Two 18 mm water hoses pass the left side of a robot's upper arm and need a tie point clear of the casting. The casting offers an upright pad with two M8 threads, 76 mm apart along the arm. Taking the front thread as datum, the pad's flat face ends 16 mm ahead of it and its rounded edge 20 mm, and the cable-tie mount belongs 58 mm ahead, 20 mm out from the pad and 21.5 mm up, on a level seat. The mount is 18 mm square, with an M6 stud 8 mm long. The hoses lie against the front of the mount and move with every stroke of the arm, so they mustn't rub on an edge. The load is only their weight and tug. 1,500 a year, in spray and spatter.

The seat is level and the pad upright, so a plain angle joins them. It is laser cut from 3 mm S235, bent once with a 3 mm inside radius and zinc plated against the spray.

The angle is 154 mm long and runs 44 mm past the front of the pad to carry the mount. One leg lies on the pad with two 9 mm holes, and the other stands out 32 mm. That is enough for the 18 mm mount, whose middle is 20 mm out.

The mount's centre is 6 mm from the bracket's front end, so it juts out by 3 mm. The hoses then lie on the smooth mount and not on the cut edge.

An M6 thread in 3 mm sheet has only three turns. The stud comes out 5 mm below, where a nut secures it.

The model, in CadQuery:

```python
"""Side bracket, in its place on the upper arm.

The origin lies on the elbow's axis; -x is ahead, -y out from the pad and +z up.
The front thread, from which the brief measures, opens in the pad at (-168, -114, 236).
"""

import cadquery as cq

CLEARANCE = {3: 3.4, 4: 4.5, 5: 5.5, 6: 6.6, 8: 9, 10: 11, 12: 13.5, 16: 17.5}

SHEET = 3
SIDE_PAD_FACE = -114
START, END = -232, -78
BOTTOM, TOP = 222, 257.5
OUTER_EDGE = SIDE_PAD_FACE - 32
INNER_BEND = SHEET
OUTER_BEND = INNER_BEND + SHEET
SIDE_BRACKET_SCREWS = [(-168, 236), (-92, 236)]
SIDE_MOUNT = (START + 6, SIDE_PAD_FACE - 20)  # it juts out, and holds the hoses off the cut edge

bend_y, bend_z = SIDE_PAD_FACE - OUTER_BEND, TOP - OUTER_BEND

piece = (
    cq.Workplane("YZ", origin=(START, 0, 0))
    .moveTo(SIDE_PAD_FACE, BOTTOM)
    .lineTo(SIDE_PAD_FACE, bend_z)
    .tangentArcPoint((bend_y, TOP), relative=False)
    .lineTo(OUTER_EDGE, TOP)
    .lineTo(OUTER_EDGE, TOP - SHEET)
    .lineTo(bend_y, TOP - SHEET)
    .tangentArcPoint((SIDE_PAD_FACE - SHEET, bend_z), relative=False)
    .lineTo(SIDE_PAD_FACE - SHEET, BOTTOM)
    .close()
    .extrude(END - START)
)

piece = (
    piece.copyWorkplane(cq.Workplane("XZ", origin=(0, SIDE_PAD_FACE - SHEET, 0)))
    .pushPoints(SIDE_BRACKET_SCREWS)
    .hole(CLEARANCE[8])
)

piece = (
    piece.copyWorkplane(cq.Workplane("XY", origin=(0, 0, TOP)))
    .pushPoints([SIDE_MOUNT])
    .hole(6)
)

result = piece
```
